This piston stands still on a fixed rod while a gripper's jaw, with a 63 mm bore, slides 75 mm over it. The caps at the ends of the bore stand 91 mm apart, and the inner one has a pocket 21 mm across and 5.7 mm deep. The 16 mm rod comes from the outer side, with a 2 mm seal neck at its shoulder and then 12 mm of M12 × 1 thread, and lets opening air out of its side within 5 mm of the shoulder. Air at up to 7 bar acts on either side in turn. At both ends of travel a rubber washer, 50 × 42 × 4 mm, must stand 1 mm proud to meet the cap with 3.3 kN. The piston is tightened to 10 N·m from the inner side, where seals are also renewed; 80 are needed a year.

The caps leave 91 − 75 = 16 mm, and the two washers use 1 mm each, so the body is 14 mm long. It is turned from 6061 in one chucking for the grooves and thread.

At 62.6 mm across, the metal stays clear of the bore. A wear band in the middle groove guides it, and a U-cup on each side seals one direction of pressure.

Fourteen millimetres can't hold both the air recess and the thread. An 18 mm boss therefore stands 5 mm out on the inner side and enters the cap's pocket. The recess on the outer side, 40 mm across and 5 mm deep, keeps the rod's air hole open when the cap is against its washer.

The washers sit 3 mm deep in seats that leave them room to bulge inward. Two 4 mm holes, 28 mm apart, take a pin spanner, with 10 / 0.028 = 360 N on each pin.

The part in CadQuery (millimetres):

```python
"""Piston."""

import cadquery as cq

LEAD, SEAL_LEAD = 0.5, 0.3  # lead-in of seats and spigots, and of small seats for O-rings
PISTON_D, PISTON_L = 62.6, 14
BUFFER_D = 50
BUFFER_T = 4
BUFFER_PROUD = 1
BUFFER_SEAT_D, BUFFER_SEAT_W, BUFFER_SINK = BUFFER_D + 0.2, 6, BUFFER_T - BUFFER_PROUD  # leaves it room to bulge inward
RECESS_D, PISTON_RECESS = 40, 5
BOSS_D, BOSS_L = 18, 5  # gives the rod's thread a length of one diameter
CUP_ROOT = 56
CUP_SLOT = 3.15
CUP_LAND = 1.3
BAND_ROOT = 60
BAND_SLOT = 2.65
PISTON_GROOVES = [(CUP_ROOT, CUP_LAND, CUP_SLOT), (BAND_ROOT, (PISTON_L - BAND_SLOT) / 2, BAND_SLOT), (CUP_ROOT, PISTON_L - CUP_LAND - CUP_SLOT, CUP_SLOT)]
SPANNER_HOLES, SPANNER_D, SPANNER_DEPTH = [(-14, 0), (14, 0)], 4, 4
ROD_THREAD = 12
ROD_NECK = 2
ROD_SEAT_D = 13.2


def groove(root, outer, start, width):
    """A groove round the z axis."""
    return cq.Workplane("XY", origin=(0, 0, start)).circle(outer / 2 + 1).circle(root / 2).extrude(width)


piston = (
    cq.Workplane("XY")
    .circle(PISTON_D / 2)
    .extrude(PISTON_L)
    .faces("<Z")
    .workplane()
    .circle(BOSS_D / 2)
    .extrude(BOSS_L)
    .faces("<Z")
    .edges()
    .chamfer(LEAD)
)
for root, start, width in PISTON_GROOVES:
    piston = piston.cut(groove(root, PISTON_D, start, width))

top = cq.Workplane("XY", origin=(0, 0, PISTON_L))
piston = piston.copyWorkplane(top).circle(BUFFER_SEAT_D / 2).cutBlind(-BUFFER_SINK)
piston = piston.copyWorkplane(top).circle(RECESS_D / 2).cutBlind(-PISTON_RECESS)

bottom = cq.Workplane("XY")
piston = (
    piston.copyWorkplane(bottom)
    .circle(BUFFER_SEAT_D / 2)
    .circle(BUFFER_SEAT_D / 2 - BUFFER_SEAT_W)
    .cutBlind(BUFFER_SINK)
)

recess = cq.Workplane("XY", origin=(0, 0, PISTON_L - PISTON_RECESS))
piston = piston.copyWorkplane(recess).cskHole(ROD_SEAT_D, ROD_SEAT_D + 2 * SEAL_LEAD, 90, ROD_NECK)
piston = piston.copyWorkplane(recess).hole(ROD_THREAD)  # M12 x 1 through

piston = piston.copyWorkplane(bottom).pushPoints(SPANNER_HOLES).circle(SPANNER_D / 2).cutBlind(SPANNER_DEPTH)

result = piston
```
